The chest of a reception robot needs its front skin, 50 a year, painted. Heights are from the floor, the rest from the neck's axis. It stands at 972 high on a belt, where the body is 126 mm to each side and 108 to the front, and meets a rear half in the plane through the axis, with 2.9 mm screws at x ±98, 1,045 high and x ±104, 1,260 high. A touch screen with four M4 threads on a 75 mm square sits outside, leaning back 20°, its mounting centre 154 mm ahead and 1,167 high; a steel bracket behind the skin carries it and the visitors who lean on it. Three plugs reach the screen from inside, 85 mm to either side. A depth camera looks out above, 137.5 mm up the slope from that centre, with lenses at x −52, −24 and 29 (x runs to the robot's left) and two screws at x −75 and 47, 126 mm up. Shoulder shafts of 36 mm at 1,215 high and a 51 mm neck pass through. The bowed chin comes down to 1,303, and a finger needs 25 mm there. The head also turns, up to 65° to either side, bowed or not; the bowed chin's corners are 91 mm from the axis and 1,308 high.

Windows, posts, a flat seat and a hollow in one curved skin, 50 times a year: I choose sintered PA12 with a 2.4 mm wall, filled and painted.

The front is cut flat at the screen's angle. Four 4.5 mm holes let the M4 screws clamp the wall between screen and bracket, so a leaning visitor's weight passes through the wall and does not hang on it. Two windows of 50 by 70 mm let the plugs go straight in.

Under the chin the skin is hollowed to a floor at 1,277; the sides slope up at 45°. With the chin at 1,303 this leaves 26 mm, but only while the head looks straight ahead: turned about 57°, a corner of the bowed chin would pass the hollow's front rim, 91 mm ahead and 1,305 high, with less than 4 mm, and could crush a finger. The depth camera behind the rim leaves no room to cut the rim down. So I ask the neck's designer for a pan shaft and a neck collar 25 mm longer, which carry the head, its nod axis and the neck guard as much higher. The corner then passes at 1,333, 28 mm above the rim, and the chin stays 51 mm above the floor. The robot becomes 1,627 high instead of 1,602; its specification says 1,600, so the lead engineer has to accept that height. Until the longer neck is fitted, the chin can still crush a finger at the rim, and no robot may meet visitors.

The parting runs through the middle of the shoulder and neck openings, 39 and 53 mm across, so the halves close round parts already fitted. A 3 mm lip lines up the seam, and four posts take the screws from behind. For the camera there are a slot and a round window in a shallow recess, and two posts inside.

The part in FreeCAD (millimetres):

```python
"""Chest front."""

import math

import FreeCAD as App
import Part
from FreeCAD import Vector

SIDES = (1, -1)  # the robot's left (+x), then its right
SHOULDER_Z = 1215


def oval(front, back):
    """Half a section, from the middle of the front to the middle of the back: 2 is an ellipse, 4 nearly square."""
    turns = [(math.sin(k * math.pi / 12), -math.cos(k * math.pi / 12), front if k < 6 else back) for k in range(13)]
    return tuple((u / (r := (abs(u) ** n + abs(v) ** n) ** (1 / n)), v / r) for u, v, n in turns)


def blend(a, b, share):
    return tuple((u + (p - u) * share, v + (q - v) * share) for (u, v), (p, q) in zip(a, b))


ROUND = oval(2, 2)
SQUARE = oval(4, 2.6)
FACET = ((0, -1), (0.19, -1), (0.38, -0.965), (0.57, -0.81), (0.76, -0.6), (0.93, -0.33), (1, 0))
FACET += tuple((u, -v) for u, v in FACET[-2::-1])  # a flat front between two slanted cheeks
LOBED = ((0, -0.945), (0.17, -0.97), (0.36, -1), (0.59, -0.9), (0.8, -0.71), (0.955, -0.39), (1, 0),
         (0.96, 0.27), (0.86, 0.51), (0.7, 0.72), (0.5, 0.88), (0.26, 0.97), (0, 1))  # two toes
HEM_Z = 235
BODY = ((215, 260, -231, -65, 240, LOBED), (HEM_Z, 257, -228, -65, 237, LOBED), (262, 249, -221, -62, 231, LOBED), (300, 229, -205, -54, 212, blend(LOBED, ROUND, 0.2)),
        (360, 190, -175, -36, 178, blend(LOBED, ROUND, 0.55)), (420, 154, -146, -14, 146, blend(LOBED, ROUND, 0.9)), (476, 127, -123, 0, 123, ROUND),
        (531, 110, -108, 0, 108, ROUND), (590, 102, -101, 0, 101, blend(ROUND, FACET, 0.2)), (615, 101, -100, 0, 100, blend(ROUND, FACET, 0.2)),
        (670, 109, -103, 0, 103, blend(ROUND, FACET, 0.5)), (750, 123, -109, 0, 109, blend(ROUND, FACET, 0.8)), (833, 139, -116, 0, 116, FACET),
        (895, 147, -119, 0, 119, FACET), (935, 139, -115, 0, 115, FACET), (972, 126, -108, 0, 108, FACET), (1005, 119, -106, 0, 99, FACET),
        (1045, 131, -120, 0, 94, blend(FACET, SQUARE, 0.3)), (1090, 157, -154, 0, 96, blend(FACET, SQUARE, 0.6)), (1130, 173, -178, 0, 100, blend(FACET, SQUARE, 0.85)),
        (1190, 187, -170, 0, 102, SQUARE), (1240, 193, -156, 0, 93, SQUARE), (1266, 184, -148, 0, 79, SQUARE), (1281, 152, -140, 0, 63, SQUARE),
        (1288, 112, -132, 0, 51, SQUARE), (1291, 66, -122, 0, 39, SQUARE))
YOKE_LEAN = (1170, 1270, 0.15)  # between these heights the sections tip forward and up, to this slope


def knots(rows):
    """Each row as a ring of 24 points, with its distance along the skin and its slopes, which never overshoot."""
    rings = []
    for z, half, front, mid, back, shape in rows:
        side = [(half * u, mid + v * (back - mid if v > 0 else mid - front)) for u, v in shape]
        rings.append([c for x, y in [(-x, y) for x, y in side[:0:-1]] + side[:-1] for c in (x, y, z)])
    steps = [math.hypot(b[0] - a[0], max(abs(b[1] - a[1]), abs(b[2] - a[2]))) for a, b in zip(rows, rows[1:])]
    rates = [[(v - u) / h for u, v in zip(a, b)] for a, b, h in zip(rings, rings[1:], steps)]
    slopes = [rates[0], *([2 * p * q / (p + q) if p * q > 0 else 0 for p, q in zip(a, b)] for a, b in zip(rates, rates[1:])), rates[-1]]
    return rings, steps, slopes


RINGS, STEPS, SLOPES = knots(BODY)


def ring_at(s):
    k = 0
    while k < len(STEPS) - 1 and s > STEPS[k]:
        s, k = s - STEPS[k], k + 1
    t, h = s / STEPS[k], STEPS[k]
    flat = [(1 + 2 * t) * (1 - t) ** 2 * a + t * (1 - t) ** 2 * h * p + t * t * (3 - 2 * t) * b + t * t * (t - 1) * h * q
            for a, b, p, q in zip(RINGS[k], RINGS[k + 1], SLOPES[k], SLOPES[k + 1])]
    return [Vector(*flat[i:i + 3]) for i in range(0, len(flat), 3)]


def run_to(z):
    """How far along the skin the height z lies."""
    low, high = 0, sum(STEPS)
    for _ in range(30):
        middle = (low + high) / 2
        low, high = (middle, high) if ring_at(middle)[0].z < z else (low, middle)
    return low


def section(s, proud):
    """The flat ring at s on a skin that stands proud of the rows (or inside them, if negative)."""
    here, below, above = (ring_at(s + d) for d in (0, -0.5, 0.5))
    normals = [(here[(i + 1) % 24] - here[i - 1]).cross(above[i] - below[i]).normalize() for i in range(24)]
    rise = sum(n.z for n in normals) / 24
    points = [p + Vector(n.x, n.y, 0) * (proud * (1 - rise * n.z) / (1 - n.z ** 2)) + Vector(0, 0, proud * rise) for p, n in zip(here, normals)]
    start, end, slope = YOKE_LEAN
    t = min(max((here[0].z - start) / (end - start), 0), 1)
    return [Vector(p.x, p.y, p.z - slope * t * t * (3 - 2 * t) * p.y) for p in points]


def loop(points):
    curve = Part.BSplineCurve()
    curve.interpolate(Points=points, PeriodicFlag=True, Parameters=[float(k) for k in range(len(points) + 1)])
    return Part.Wire([curve.toShape()])


def skin(proud, low, step):
    """A smooth solid through the rows, from a height to the top."""
    start, end = run_to(low), sum(STEPS)
    count = max(round((end - start) / step), 5)
    wires = [loop(section(start + (end - start) * k / count, proud)) for k in range(count + 1)]
    return Part.makeLoft(wires, True, False, False, 8)


UP = Vector(0, 0, 1)
FORWARD = Vector(0, -1, 0)
LEFT = Vector(1, 0, 0)
CLEAR = 4.5  # M4
PILOT = 2.3
POST_D = 8


def both(*points):
    """The points on the left, and their mirror images on the right."""
    return [(s * x, *rest) for x, *rest in points for s in SIDES]


def corners(x, y):
    return [(s * x, t * y) for t in SIDES for s in SIDES]


def rounded_rectangle(length, width, r, at):
    x, y = length / 2 - r, width / 2 - r
    centres = [at + Vector(*c, 0) for c in ((x, y), (-x, y), (-x, -y), (x, -y))]
    ways = [Vector(0, r, 0), Vector(-r, 0, 0), Vector(0, -r, 0), Vector(r, 0, 0)]
    edges = []
    for k in range(4):
        edges.append(Part.makeCircle(r, centres[k], UP, 90 * k, 90 * k + 90))
        edges.append(Part.makeLine(centres[k] + ways[k], centres[(k + 1) % 4] + ways[k]))
    return Part.Wire(edges)


def slot(length, width, at):
    r = width / 2
    x = length / 2 - r
    return Part.Wire([
        Part.makeLine(at + Vector(-x, -r, 0), at + Vector(x, -r, 0)),
        Part.makeCircle(r, at + Vector(x, 0, 0), UP, -90, 90),
        Part.makeLine(at + Vector(x, r, 0), at + Vector(-x, r, 0)),
        Part.makeCircle(r, at + Vector(-x, 0, 0), UP, 90, 270),
    ])


def half_space(plane, start, side=1):
    box = Part.makeBox(3000, 3000, 600, Vector(-1500, -1500, start if side > 0 else start - 600))
    return box.transformed(plane.toMatrix())


SEAM, LIP = 0.2, 3  # the gap to each side of a parting; how far the front half's lip reaches into the rear half


def front_shell(form, wall, parting):
    """The front half of a cover, with a lip. form(proud) gives the whole."""
    shell = form(0).common(half_space(parting, LIP, -1)).cut(form(-wall))
    return shell.cut(half_space(parting, -SEAM).cut(form(-SEAM - wall / 2)))


BELT_TOP = 972
CHEST_WALL = 2.4
SCREEN_LEAN = 20
SCREEN_DEEP = 28
SCREEN_AT = App.Placement(Vector(0, -180, 1177), App.Rotation(Vector(1, 0, 0), 90 - SCREEN_LEAN))  # the middle of its face, z toward the visitor
SEAT = SCREEN_AT * App.Placement(Vector(0, 0, -SCREEN_DEEP), App.Rotation())  # the chest's flat front
VESA = corners(37.5, 37.5)  # VESA 75, M4
SCREEN_WINDOWS, SCREEN_WINDOW = both((85, 25)), (50, 70, 12)  # in the chest and the screen's back, so that the plugs go straight in from inside the chest
CHEST_FLAT, NECK_D, SHAFT_HEAD_D = 181, 51, 36
SCOOP_Z, SCOOP, SCOOP_HIGH = 1277, (170, 126, 30), 42  # only with the longer neck asked for, which carries the head 25 higher, has a finger its 25 over floor and front rim at every turn of the bowed head
BROW_Y, BROW, DEPTH_SLOT, DEPTH_EYE = 137.5, (180, 12), (-38, 39, 8), (29, 9)  # the depth camera's recess and windows, on the seat
DEPTH_POST = 6.5
DEPTH_SCREWS = ((-75, 126), (47, 126))
CHEST_PARTING = App.Placement(Vector(0, 0, 0), App.Rotation(Vector(1, 0, 0), -90))  # z toward the back
CHEST_SCREWS = [Vector(x, 0, z) for x, z in both((98, 1045), (104, 1260))]


def chest_form(proud):
    form = skin(proud, BELT_TOP + 0.5 + 2 * proud, 11)
    half = CHEST_FLAT + proud
    form = form.common(Part.makeBox(2 * half, 900, 4000, Vector(-half, -450, -2000)))
    form = form.cut(half_space(SEAT, proud))
    # room for the chin
    rims = [rounded_rectangle(SCOOP[0] + 2 * rise - proud, SCOOP[1] + 2 * rise - proud, SCOOP[2] + rise - proud / 2,
                              Vector(0, 0, SCOOP_Z + proud + rise)) for rise in (0, SCOOP_HIGH)]
    return form.cut(Part.makeLoft(rims, True, True))


def chest_openings():
    return [Part.makeCylinder((SHAFT_HEAD_D + 3) / 2, 400, Vector(-200, 0, SHOULDER_Z), LEFT),
            Part.makeCylinder((NECK_D + 2) / 2, 24, Vector(0, 0, SCOOP_Z - 12))]


def on_seat(shape):
    return shape.transformed(SEAT.toMatrix())


def sink(wire, depth):
    """A cutter from the seat into the chest."""
    return on_seat(Part.Face(wire).extrude(Vector(0, 0, -depth)))


def make_chest_front():
    chest = front_shell(chest_form, CHEST_WALL, CHEST_PARTING)
    for opening in chest_openings():
        chest = chest.cut(opening)

    # Posts from each seat forward to the wall, with pilot holes
    within = chest_form(-0.7 * CHEST_WALL)
    for p in CHEST_SCREWS:
        chest = chest.fuse(within.common(Part.makeCylinder(POST_D / 2, 160, p, FORWARD)))
    chest = chest.removeSplitter()
    for p in CHEST_SCREWS:
        chest = chest.cut(Part.makeCylinder(PILOT / 2, 13, p, FORWARD))

    chest = chest.cut(sink(slot(*BROW, Vector(0, BROW_Y, 0)), 0.5))

    deep = CHEST_WALL + 1
    windows = [sink(slot(*DEPTH_SLOT[1:], Vector(DEPTH_SLOT[0], BROW_Y, 0)), deep)]
    windows += [sink(rounded_rectangle(*SCREEN_WINDOW, Vector(x, y, 0)), deep) for x, y in SCREEN_WINDOWS]
    windows.append(on_seat(Part.makeCylinder(DEPTH_EYE[1] / 2, deep, Vector(DEPTH_EYE[0], BROW_Y, -deep))))
    windows += [on_seat(Part.makeCylinder(CLEAR / 2, deep, Vector(x, y, -deep))) for x, y in VESA]
    for window in windows:
        chest = chest.cut(window)

    inside = [Vector(x, y, -CHEST_WALL - DEPTH_POST) for x, y in DEPTH_SCREWS]
    for p in inside:
        chest = chest.fuse(on_seat(Part.makeCylinder(POST_D / 2, DEPTH_POST + 1, p)))
    chest = chest.removeSplitter()
    for p in inside:
        chest = chest.cut(on_seat(Part.makeCylinder(PILOT / 2, DEPTH_POST + 1.6, p)))
    return chest


result = make_chest_front()
Part.show(result)
```
